- Bridge that rides on two parallel guides and carries an upright frame.
- Datum: centre of the main carriage's top; x to the right, y to the rear, z up.
- Main carriage: 86 mm in x, 52 mm in y; M5 threads at x = ±37, y = ±15.
- Second runner: top at the same height, 34 mm wide, centred at x = 63; M4 threads 26 mm square.
- Upright's foot: x = -45 to 79, y = -39 to -24; M5 threads at x = -33, 17 and 67, y = -31.5; 4 mm dowels at x = -23 and 57.
- Two ribs, 10 mm thick, at x = -27 and 61, y = -24 to 24; one M5 thread each at y = 3.
- Load: 75 N, about 120 mm in front and up to 105 mm to the right.
- The frame is joined to the saddle on the bench, then both are lowered onto the guides.
- 20 a year.

The neighbours ask for one flat seat across both guides and screws from both sides. The plate is 128 x 65 x 12 mm, just larger than the foot and ribs above it.

The underside is milled back 2 mm, except for a 4 mm lip at the left. That lip bears on the main carriage's edge and squares the saddle to its travel, while the second runner has no shoulder and can find its own line. The seat is one cut, so both guides see the same plane.

Screws for the foot and ribs come from below. Their counterbores are 5.5 mm deep, because the guides cover some of them. The guides' screws come from above, beside the ribs, where a key reaches them with the frame in place. Two reamed 4 mm holes set the foot.

It is milled from 6061 in two set-ups.

The part in OpenSCAD (millimetres):

```openscad
// Saddle. The origin is 17 mm to the right of the brief's datum and 2 mm below it, level with the underside of the lip; the axes point the same way.

$fn = 96;
eps = 0.01;

CLEARANCE = [[4, 4.5], [5, 5.5]];  // ISO 273, medium
COUNTERBORE = [[4, 8], [5, 9.5]];
DRILL_POINT = 0.3;  // length of a 118 degree point over its diameter
DOWEL = 4;  // ISO 2338 dowel
DOWEL_DEPTH = 5.5;  // depth of the hole in each piece

PLATE = 15;
GROOVE = 2;  // height of the lip, which is pushed against the main carriage's edge as the saddle is screwed down
TABLE_WIDTH = 86;
TABLE_PATTERN = [30, 74];
X_LINE = -5;
SADDLE_Y = -25;
UPRIGHT_Y = -64;
SUPPORT_X = 58;
SUPPORT_PATTERN = 26;
SADDLE_X = 12;
SADDLE_WIDTH = 128;
SADDLE_FRONT = 40;
SADDLE_BACK = 25;
SADDLE = 12;
SADDLE_CORNER = 3;
SADDLE_SHOULDER = X_LINE - TABLE_WIDTH / 2 - SADDLE_X;
UPRIGHT_LINE = UPRIGHT_Y + PLATE / 2 - SADDLE_Y;
RIB_SPAN = 88;

function apart(span, middle = 0) = [middle - span / 2, middle + span / 2];

module grid(xs, ys, z) {
    for (x = xs, y = ys)
        translate([x, y, z]) children();
}

// A counterbored clearance hole, down from the origin.
module screw_hole(size, depth, recess) {
    translate([0, 0, -depth - eps])
        cylinder(d = lookup(size, CLEARANCE), h = depth + 2 * eps);
    translate([0, 0, -recess])
        cylinder(d = lookup(size, COUNTERBORE), h = recess + eps);
}

// A reamed blind hole, down from the origin.
module dowel_hole(d, depth) {
    drill = d - 0.2;
    drill_depth = depth + 0.6;
    rotate_extrude()
        polygon([
            [0, -drill_depth - DRILL_POINT * drill],
            [drill / 2, -drill_depth],
            [drill / 2, -depth],
            [d / 2, -depth],
            [d / 2, eps],
            [0, eps]
        ]);
}

// A rectangle with chamfered corners.
module panel(xs, ys, corner) {
    size = [xs[1] - xs[0], ys[1] - ys[0]];
    translate([xs[0], ys[0]])
        hull() {
            translate([corner, 0]) square([size.x - 2 * corner, size.y]);
            translate([0, corner]) square([size.x, size.y - 2 * corner]);
        }
}

module saddle_outline() {
    panel(apart(SADDLE_WIDTH), [-SADDLE_FRONT, SADDLE_BACK], SADDLE_CORNER);
}

difference() {
    linear_extrude(SADDLE) saddle_outline();

    translate([SADDLE_SHOULDER, -SADDLE_FRONT - 1, -1])
        cube([SADDLE_WIDTH, SADDLE_FRONT + SADDLE_BACK + 2, GROOVE + 1]);

    // Table screws
    grid(apart(TABLE_PATTERN[1], X_LINE - SADDLE_X), apart(TABLE_PATTERN[0]), SADDLE)
        screw_hole(5, SADDLE - GROOVE, 5.5);

    // Block screws
    grid(apart(SUPPORT_PATTERN, SUPPORT_X - SADDLE_X), apart(SUPPORT_PATTERN), SADDLE)
        screw_hole(4, SADDLE - GROOVE, 4.5);

    // Upright screws, from below
    grid([-50, 0, 50], [UPRIGHT_LINE], GROOVE)
        rotate([180, 0, 0]) screw_hole(5, SADDLE - GROOVE, 5.5);

    // Rib screws, from below
    grid(apart(RIB_SPAN), [3], GROOVE)
        rotate([180, 0, 0]) screw_hole(5, SADDLE - GROOVE, 5.5);

    // Dowels of the upright's foot
    grid(apart(80), [UPRIGHT_LINE], SADDLE)
        dowel_hole(DOWEL, DOWEL_DEPTH);
}
```
